- Lower housing of a benchtop pipetting machine. It encloses mains and electronics and carries the 30 kg machine on its feet.
- Datum: x from the middle, y backwards from the head's axis, z from the bench; mm.
- Frame plate above: x ±130, y -66 to 232, underside z 85. Its 1.5 foam seal, 6 wide, is squeezed to 1. Its front bevel starts at y -66, z 86 and leans back 45°.
- Pillars (M5) stand inside, at x ±115, y -47 and 217.
- Feet (M5), 15 high: x ±114, y -84 and 196; up to 150 N each.
- Service access from below: 172 x 250 about y 70. Its panel has M3 screws at x ±92, y -40, 70, 180.
- 16 mm buttons: two facing the user at x 50 and 90, z 72; one on the right, y 20, z 50.
- Rear inlet: 27.5 x 47.5 at x 80, z 50; M3 screws at x 60 and 100, z 50.
- Earth studs (M4), pressed into the floor at y 215: x 20 for the inlet, x -75 for the frame.
- Spills, 70 % ethanol. 150 a year.

The housing must close against spills and pass the machine's weight from four pillars to four feet. I fold it from one blank of 1.5 mm steel, weld the corners and powder-coat it; 150 a year would not pay for a drawing die.

- The rim stands at z 84, which leaves the seal its 1 mm.
- The front is upright to z 50, then slopes at 45° to the rim. This continues the plate's bevel and turns the two buttons towards the user.
- The slope alone would meet the seal with an edge, so a 10 mm lip is folded inwards as a flat seat.
- The service opening leaves 44 mm of floor at each side. Feet and pillars stand there, 37 mm apart in front and 21 mm behind, next to the side walls, which stiffen the thin floor.
- The sheet is too thin for M3 threads, so the panel's six holes are 4.2 mm, for clinch nuts.
- Reliefs of 3.2 mm let the bends end cleanly at the floor's corners.
- The floor is masked round the earth studs' two 4 mm holes before powder-coating, so that the earth reaches bare steel.

The model, in build123d:

```python
"""Base cover. The solid's z counts from the floor's underside, 15 mm above the bench; the constants named _Z count from the bench."""

from math import pi, tan
from build123d import *

UP = (0, 0, 1)
RIGHT = (1, 0, 0)
BACK = (0, 1, 0)


def grid(xs, ys):
    return [(x, y) for y in ys for x in xs]


def row(count, pitch, middle=0):
    return [middle + (k - (count - 1) / 2) * pitch for k in range(count)]


CLEAR = {2.5: 2.9, 3: 3.4, 4: 4.5, 5: 5.5}
TAPPED = {2.5: 8, 3: 10, 4: 12, 5: 17}  # depth of blind holes
SHEET = 1.5
CLINCH_HOLE = 4.2
BASE_W, BASE_FRONT, BASE_BACK, FOOT_H, KNEE_Z = 260, -102, 232, 15, 50
BASE_Z = 85
FEET = grid(row(2, 228), (-84, 196))
PILLARS = grid(row(2, 230), (-47, 217))
RIM_Z = BASE_Z - 1
LIP_Y = -58
OPENING, HATCH_Y, HATCH_LAP = (172, 250), 70, 12  # service opening in the floor
HATCH_BOLTS = grid(row(2, OPENING[0] + HATCH_LAP), row(3, 110, HATCH_Y))
BUTTON_XS = (50, 90)
BUTTON_Z = 72
BUTTON_HOLE = 16.2
STANDBY_Y, WALL_Z = 20, 50  # third button, in the right wall
INLET_X, INLET_CUT, INLET_PITCH = 80, (27.5, 47.5), 40  # C14 inlet in the back wall
EARTH_STUDS = [(20, 215), (-75, 215)]
RELIEF = 3.2  # bend relief under the base cover's welded corners


def rect(xs, ys, r=0, mode=Mode.ADD):
    """A rectangle between two x and two y."""
    with Locations((sum(xs) / 2, sum(ys) / 2)):
        size = xs[1] - xs[0], ys[1] - ys[0]
        return RectangleRounded(*size, r, mode=mode) if r else Rectangle(*size, mode=mode)


def slab(xs, ys, zs, r=0, mode=Mode.ADD):
    """That rectangle, extruded between two heights."""
    with BuildSketch(Plane.XY.offset(zs[0])) as outline:
        rect(xs, ys, r)
    extrude(outline.sketch, zs[1] - zs[0], dir=UP, mode=mode)


def pocket(xs, ys, zs, r=0):
    slab(xs, ys, zs, r, Mode.SUBTRACT)


def about(size, middle=0):
    return row(2, size, middle)


def facing(point, out):
    return Plane(point, z_dir=out).location


def drill(points, z, d, depth=None, out=UP):
    """Holes from a face that looks toward out; without a depth they are blind threads."""
    with Locations(*[facing((x, y, z), out) for x, y in points]):
        Cylinder(d / 2, depth or TAPPED[d], align=(Align.CENTER, Align.CENTER, Align.MAX), mode=Mode.SUBTRACT)


knee, rim, x = KNEE_Z - FOOT_H, RIM_Z - FOOT_H, BASE_W / 2
with BuildPart() as cover:
    with BuildSketch(Plane.YZ) as strip:  # lip, slope, front, floor and back
        top, mitre = BASE_FRONT + rim - knee, SHEET * tan(pi / 8)
        outside = [(top, rim), (BASE_FRONT, knee), (BASE_FRONT, 0), (BASE_BACK, 0)]
        inside = [(BASE_BACK - SHEET, SHEET), (BASE_FRONT + SHEET, SHEET), (BASE_FRONT + SHEET, knee - mitre), (top + mitre, rim - SHEET)]
        Polygon((LIP_Y, rim), *outside, (BASE_BACK, rim), (BASE_BACK - SHEET, rim), *inside, (LIP_Y, rim - SHEET), align=None)
        for corners, r in (outside, 2 * SHEET), (inside, SHEET):
            fillet([strip.vertices().sort_by_distance((*corner, 0))[0] for corner in corners], r)
    extrude(amount=x - SHEET, both=True)
    with Locations(*grid(about(BASE_W), [(BASE_FRONT + BASE_BACK) / 2])):
        Box(2 * RELIEF, BASE_BACK - BASE_FRONT, 2 * RELIEF, mode=Mode.SUBTRACT)
    with BuildSketch(Plane.XZ.offset(RELIEF - BASE_BACK)) as channel:  # bends of the side walls
        rect((-x, x), (0, RELIEF))
        fillet(channel.vertices().group_by(Axis.Y)[0], 2 * SHEET)
        rect(about(BASE_W - 2 * SHEET), (SHEET, rim), SHEET, Mode.SUBTRACT)
    extrude(amount=BASE_BACK - BASE_FRONT - 2 * RELIEF)
    with BuildSketch(Plane.YZ.offset(-x), Plane.YZ.offset(x - SHEET)):
        Polygon((BASE_FRONT, RELIEF), (BASE_BACK, RELIEF), (BASE_BACK, rim), (top, rim), (BASE_FRONT, knee), align=None)
    extrude(amount=SHEET)
    pocket(about(OPENING[0]), about(OPENING[1], HATCH_Y), (0, SHEET), 3)
    drill(FEET + PILLARS, SHEET, CLEAR[5], SHEET)
    drill(HATCH_BOLTS, SHEET, CLINCH_HOLE, SHEET)
    drill(EARTH_STUDS, SHEET, 4, SHEET)
    drill(grid(BUTTON_XS, [BASE_FRONT + BUTTON_Z - KNEE_Z]), BUTTON_Z - FOOT_H, BUTTON_HOLE, 2, (0, -1, 1))
    drill([(x, STANDBY_Y)], WALL_Z - FOOT_H, BUTTON_HOLE, 2, RIGHT)
    drill(grid(about(INLET_PITCH, INLET_X), [BASE_BACK]), WALL_Z - FOOT_H, CLEAR[3], 2, BACK)
    pocket(about(INLET_CUT[0], INLET_X), about(4, BASE_BACK), about(INLET_CUT[1], WALL_Z - FOOT_H))

result = cover.part
```
